- Under each corner of a battery rack, this part passes the load of a levelling foot into the frame.
- Datum: the rack's outer corner, x and y along its two sides (mm). The frame's underside is flat.
- A side beam covers x 0 to 40 along the whole of y, save for a notch at x 33 to 40, y 47 to 61 that lets the foot's stud through; a post stands on it up to y 47.
- A cross tube covers y 0 to 31.8 from x 40 on, with an M6 thread at x 58, y 15.9.
- The foot's M12 stud passes upward at x 40, y 54. Its nut lies below, with a collar 25 across.
- A second rack stands close against the side x 0.
- Load: 1.05 kN upward at the stud, and 2.1 kN while an unlevelled rack rocks on two feet.
- 24,000 a year, for dry plant rooms.

The stud has to pass beside the post, so its load acts 7 mm from the post's inner face. While the rack rocks, that bends the plate with 2100 N × 7 mm = 14.7 N m.

Across the stud's hole 50.5 mm of width remain. At 4.76 mm thick this gives 191 mm³ and 77 MPa. In 1.9 mm sheet even the levelled load would reach 242 MPa, above S235's yield.

The plate reaches 76 mm along the tube and 86 mm along the beam. It is welded to the beam and takes one screw into the tube, so it also ties the two together. Its inner corner is cut off, which still leaves 5.9 mm of plate beyond the nut's collar. Its outer edges lie 2 mm inside the frame, clear of the next rack.

The stud's hole is 13.5 mm, so the nut may sit 0.75 mm off centre.

S235 welds well. A compound die pierces and blanks the plate; it is coated after welding.

The part in CadQuery (millimetres):

```python
"""Foot plate."""

import cadquery as cq

IN = 25.4
HEAVY = 4.76
CLEAR = {3: 3.4, 4: 4.5, 6: 6.6}
POST_W = 40
CROSS_D = 5 / 4 * IN
GUSSET_W, GUSSET_D, GUSSET_END, GUSSET_SIDE, GUSSET_INSET = 76, 86, 34, 44, 2
GUSSET_HOLES = ((POST_W / 2, 18), (POST_W / 2, 74), (58, CROSS_D / 2))  # from the rack's corner
FOOT_X = 40
FOOT_Y = 54
FOOT_THREAD = 12
t = HEAVY
screws = GUSSET_HOLES[2:]
stud = (FOOT_X, FOOT_Y)

outline = [
    (GUSSET_INSET, GUSSET_INSET),
    (GUSSET_W, GUSSET_INSET),
    (GUSSET_W, GUSSET_SIDE),
    (GUSSET_END, GUSSET_D),
    (GUSSET_INSET, GUSSET_D),
]

result = (
    cq.Workplane("XY")
    .polyline(outline)
    .close()
    .extrude(t / 2, both=True)
    .edges("|Z")
    .fillet(4)
    .faces(">Z")
    .workplane(origin=(0, 0, 0))
    .pushPoints(screws)
    .hole(CLEAR[6])
    .pushPoints([stud])
    .hole(FOOT_THREAD + 1.5)
)
```
